Customers bolt their grippers to this piece, the last one on a robot that carries 210 kg. Tools are changed often, and on hired units not gently.

Take the output face of the last reducer as z = 0, with angles from the tool's pin hole.

- Reducer: output 130 mm in diameter, standing 4 mm into your part; twelve M8 on a 104 circle, from 15° in steps of 30°; an 8 mm dowel at 180° on the same circle.
- Tool side: ISO 9409-1-125-6-M10 at z = 21. That means 160 outside, an 80 H7 bore, six M10 on 125 from 30°, and a 10 H7 pin hole on 125 at 0°.
- A zero gauge with a sprung pin meets the rim at z = 3, 90° clockwise from the pin hole as seen from the tool.

Torque peaks at 1,500 N m. Surroundings are wet and dusty. We need 1,500 a year.

Two bolt patterns have to share 21 mm of thickness, and the M10 threads must outlive many tool changes. That calls for steel: 42CrMo4, turned, then drilled and reamed on the mill, and blackened.

The M8 heads sink into wells 8.5 mm deep, so the tool face stays flat, and 12.5 mm of steel remains under them. Between a well and the nearest M10 thread there is a web of 6 mm. The M10 holes are blind with 13 mm of thread, so they don't break through to the reducer.

Friction carries the torque: 12 × 26 kN × 0.052 m × 0.15 = 2,400 N m against 1,500. The 130 mm recess centres the flange and the dowel only sets its angle.

The 80 mm bore is 8 mm deep; behind it the centre is opened to 40. A shallow 6 mm notch in the rim takes the gauge's pin. A fine groove runs round the rim.

The part in build123d (millimetres):

```python
"""Tool flange. Here z runs from the wrist's centre toward the tool: the reducer's output face, z = 0 in the brief, lies at z = 219, and the tool face at 240. The pin hole is on +x."""

import functools
import math
from collections import namedtuple
from build123d import *

UP = (0, 0, 1)
DOWN = (0, 0, -1)
AHEAD = (1, 0, 0)
LEFT = (0, 1, 0)
HAND = 240  # wrist centre to flange
LEAD_IN, SHIM, CARRIER_DOWEL = 0.8, 0.5, (8, 16)
PITCH = {3: 0.5, 4: 0.7, 5: 0.8, 6: 1, 8: 1.25, 10: 1.5, 12: 1.75, 16: 2, 20: 2.5}  # ISO 261
CLEARANCE = {3: 3.4, 4: 4.5, 5: 5.5, 6: 6.6, 8: 9, 10: 11, 12: 13.5, 16: 17.5, 20: 21, 24: 25}  # ISO 273
Bolts = namedtuple("Bolts", "circle angles size length")
Sun = namedtuple("Sun", "d bore seat start shoulder key")
Reducer = namedtuple("Reducer", "d pilot back flange front out carrier hollow case_bolts out_bolts sun ratio newton_metres kg through tapped", defaults=[False, False])


def evenly(count, first=0.5):
    return tuple(360 * (k + first) / count for k in range(count))


R6 = Reducer(183, 150, 7, 22, 44, 50, 130, 0, Bolts(167, evenly(12), 8, 35), Bolts(104, evenly(12), 8, 25), Sun(18, 0, 14, -20, SHIM - 8, 5), 154, 600, 8.5)
CORD_GROOVE = (3.4, 2)
SPIGOT = 4
SKIRT_X = -304
NECK_FLANGE = -234
NECK = [(97, SKIRT_X), (97, -256, 60), (86, NECK_FLANGE + 2, 6), (58, NECK_FLANGE + 3, 8), (50, -140, 200), (51, -60)]  # radius, x
A6_X = 169
TOOL_D, TOOL_PILOT, TOOL_BOLTS = 160, 80, Bolts(125, evenly(6), 10, 16)  # ISO 9409-1-125-6-M10
Cut = namedtuple("Cut", "name at outlines depth clear band fit", defaults=[0, 3, None, False])
Holes = namedtuple("Holes", "name at points d depth pitch reamed", defaults=[0, False])
Groove = namedtuple("Groove", "name at points bore d start end")
Ledge = namedtuple("Ledge", "name at d start end")
Track = namedtuple("Track", "name at circles")
Turned = namedtuple("Turned", "outside inside grooves inner_grooves threads inner_threads edge", defaults=[(), (), (), (), (), 0.5])


def facing(origin, way):
    """The plane at origin that looks along way."""
    way = Vector(way).normalized()
    across = Vector(UP if abs(way.X) > 0.5 else AHEAD)
    return Plane(origin=origin, z_dir=way, x_dir=across - way * across.dot(way))


def polar(r, angle):
    return r * math.cos(math.radians(angle)), r * math.sin(math.radians(angle))


def ring(bolts, centre=(0, 0)):
    return [(centre[0] + x, centre[1] + y) for x, y in (polar(bolts.circle / 2, a) for a in bolts.angles)]


def discs(d, points=((0, 0),)):
    return [[(x, y, d / 2)] for x, y in points]


def grown(circles, by):
    return [(x, y, r + by) for x, y, r in circles]


def wraps(circles):
    """For a band drawn anticlockwise round the circles: each circle with the angles at which the band meets and leaves it."""
    leave = [math.degrees(math.atan2(v - y, u - x) - math.acos((r - s) / math.hypot(u - x, v - y))) for (x, y, r), (u, v, s) in zip(circles, [*circles[1:], circles[0]])]
    return [(*c, leave[k - 1], leave[k - 1] + (leave[k] - leave[k - 1]) % 360) for k, c in enumerate(circles)]


def banded(circles):
    """The sketch inside a band round the circles."""
    with BuildSketch() as sketch:
        if len(circles) == 1:
            with Locations(circles[0][:2]):
                Circle(circles[0][2])
        else:
            arcs = [[Vector(x, y) + Vector(polar(r, a)) for a in (meet, (meet + leave) / 2, leave)] for x, y, r, meet, leave in wraps(circles)]
            with BuildLine():
                for k, arc in enumerate(arcs):
                    Line(arcs[k - 1][2], arc[0])
                    ThreePointArc(*arc)
            make_face()
    return sketch.sketch


def cornered(points):
    """The sketch inside the points; a third number rounds that corner."""
    if sum(p[0] * q[1] - q[0] * p[1] for p, q in zip(points, [*points[1:], points[0]])) < 0:
        points = points[::-1]
    with BuildSketch() as sketch:
        Polygon(*[p[:2] for p in points], align=None)
        for x, y, r in (p for p in points if len(p) > 2):
            fillet(sketch.vertices().sort_by_distance((x, y, 0))[0], r)
    return sketch.sketch


def prism(sketch, start, end, at=Plane.XY, mode=Mode.ADD, taper=0):
    """Extrudes the sketch along the plane's normal."""
    return extrude(sketch.moved(at.offset(start).location), end - start, dir=at.z_dir, taper=taper, mode=mode)


def spin(points, at=Plane.XY, mode=Mode.ADD):
    """Revolves a section of (radius, height) about the plane's normal."""
    return revolve(cornered(points).moved(at.location * Plane.XZ.location), Axis(at.origin, at.z_dir), mode=mode)


def to_axis(points):
    """A profile closed along the axis."""
    return [(0, points[0][1])] * bool(points[0][0]) + list(points) + [(0, points[-1][1])] * bool(points[-1][0])


def rod(d, start, end, at=Plane.XY, mode=Mode.ADD, points=((0, 0),)):
    with Locations(*[at.location * Pos(x, y, (start + end) / 2) for x, y in points]):
        Cylinder(d / 2, abs(end - start), mode=mode)


def sleeve(bore, d, start, end):
    spin([(bore / 2, start), (d / 2, start), (d / 2, end), (bore / 2, end)])


def steps(profile):
    """(diameter, from, to) for each step of a turned profile."""
    ends = [profile[0], *(z for _, z in profile[1:])]
    return [(d, a, b) for (d, _), a, b in zip(profile[1:], ends, ends[1:])]


def chamfered(profile, edge, side):
    """The (radius, z) corners of a turned outside (side 1) or inside (-1), with a lead-in on each edge that stands out."""
    rows, points = steps(profile), []
    for k, (d, a, b) in enumerate(rows):
        for z, other, way in ((a, k - 1, 1), (b, k + 1, -1)):
            drop = side * (d - rows[other][0]) / 2 if 0 <= other < len(rows) else edge + 1
            lead = min(edge, drop - 0.5)
            if d and 0 < drop < 0.45:
                points += [(d / 2, z + way)]
            else:
                points += [(d / 2 - side * lead, z), (d / 2, z + way * lead)][::way] if d and lead > 0.2 else [(d / 2, z)]
    return points


def turn(shape):
    spin(to_axis(chamfered(shape.outside, shape.edge, 1)))
    hollow = []
    for point in [*chamfered(shape.inside, shape.edge, -1), (0, 0)] if shape.inside else []:
        if point[0]:
            hollow.append(point)
        elif hollow:
            spin(to_axis(hollow), mode=Mode.SUBTRACT)
            hollow = []
    for d, a, b in shape.grooves:
        spin([(d / 2, a), (d / 2 + 8, a), (d / 2 + 8, b), (d / 2, b)], mode=Mode.SUBTRACT)
    for d, a, b in shape.inner_grooves:
        rod(d, a, b, mode=Mode.SUBTRACT)


def tapped(name, at, points, size, depth, pitch=0):
    return Holes(name, at, points, size, depth, pitch or PITCH[size])


def drilled_depth(holes):
    return holes.depth + (2 * holes.pitch if holes.pitch else 0.5 * holes.reamed)


def drill_size(holes):
    return round((holes.d - (0.25 if holes.reamed else holes.pitch)) * 20) / 20


@functools.cache
def hole_form(d, depth, drill, drilled):
    """What drill and tap or reamer take out, down to the drill's 118 degree point."""
    with BuildPart() as form:
        spin(to_axis([(d / 2, 1), (d / 2, -depth), *([(drill / 2, -depth), (drill / 2, -drilled)] if drilled > depth else []), (0, -drilled - 0.3 * drill)]))
    return form.part


def cut_form(cut, circles):
    with BuildPart() as form:
        if cut.fit:
            x, y, r = circles[0]
            spin(to_axis([(r + LEAD_IN, cut.clear), (r + LEAD_IN, 0), (r, -LEAD_IN), (r, -cut.depth)]), Plane((x, y, 0)))
        else:
            prism(banded(circles), -cut.depth, cut.clear)
    return form.part.moved(cut.at.location)


def groove_form(groove):
    with BuildPart() as form:
        sleeve(groove.bore, groove.d, -groove.end, -groove.start or 0.5)
    return form.part


def track_form(track):
    wide, deep = CORD_GROOVE
    with BuildPart() as form:
        prism(banded(grown(track.circles, wide / 2)), -deep, 0.5)
        prism(banded(grown(track.circles, -wide / 2)), -deep, 0.5, mode=Mode.SUBTRACT)
    return form.part.moved(track.at.location)


def machine(*features):
    """Takes the milled and drilled features out of the part being built."""
    forms = [cut_form(f, circles) for f in features if isinstance(f, Cut) for circles in f.outlines]
    forms += [hole_form(f.d, f.depth, drill_size(f), drilled_depth(f)).moved(f.at.location * Pos(*p)) for f in features if isinstance(f, Holes) for p in f.points]
    forms += [groove_form(f).moved(f.at.location * Pos(*p)) for f in features if isinstance(f, Groove) for p in f.points]
    forms += [make_ring(f.d, 2 * f.d, f.end - f.start).moved(f.at.offset(-f.end).location) for f in features if isinstance(f, Ledge)]
    forms += [track_form(f) for f in features if isinstance(f, Track)]
    add(forms, mode=Mode.SUBTRACT)


def notch(at):
    return Holes("mastering notch", at, [(0, 0)], 6, 0.5)


def carrier_dowel(unit, at):
    return Holes("carrier dowel", at, [polar(unit.out_bolts.circle / 2, 0 if unit.through else 180)], CARRIER_DOWEL[0], CARRIER_DOWEL[1] / 2, reamed=True)


A4_NOTCH_ANGLE = -11.25  # from the left toward up, between two screws
A4_NOTCH = Plane(origin=(SKIRT_X + 11, 0, 0), x_dir=AHEAD, z_dir=(0, *polar(1, A4_NOTCH_ANGLE))).offset(NECK[0][0])
A6_NOTCH = facing((HAND - 18, TOOL_D / 2, 0), LEFT)
ALONG = facing((0, 0, 0), AHEAD)
HOUSING_NOTCH, FLANGE_NOTCH = [Plane(ALONG.location.inverse() * at.location) for at in (A4_NOTCH, A6_NOTCH)]  # as turned pieces see them
TOOL_X = A6_X + R6.out
TOOL_FLANGE = Turned((TOOL_X - SPIGOT, (TOOL_D, HAND)), (TOOL_X - SPIGOT, (R6.carrier, TOOL_X), (40, HAND - 8), (TOOL_PILOT, HAND)), [(TOOL_D - 3, HAND - 10, HAND - 8)], edge=1)
TOOL_FACE, FLANGE_DOWEL = Plane.XY.offset(HAND), carrier_dowel(R6, facing((0, 0, TOOL_X), DOWN))
TOOL_FLANGE_WORK = [Cut("screw wells", TOOL_FACE, discs(14.5, ring(R6.out_bolts)), 8.5, 1), Holes("carrier screws", TOOL_FACE.offset(-8.5), ring(R6.out_bolts), CLEARANCE[8], 13),
                    tapped("tool screws", TOOL_FACE, ring(TOOL_BOLTS), TOOL_BOLTS.size, 13), Holes("tool pin", TOOL_FACE, [(TOOL_BOLTS.circle / 2, 0)], 10, 10, reamed=True),
                    FLANGE_DOWEL, notch(FLANGE_NOTCH)]


def make_ring(bore, d, width):
    with BuildPart() as part:
        sleeve(bore, d, 0, width)
    return part.part


with BuildPart() as flange:
    turn(TOOL_FLANGE)
    machine(*TOOL_FLANGE_WORK)

result = flange.part
```
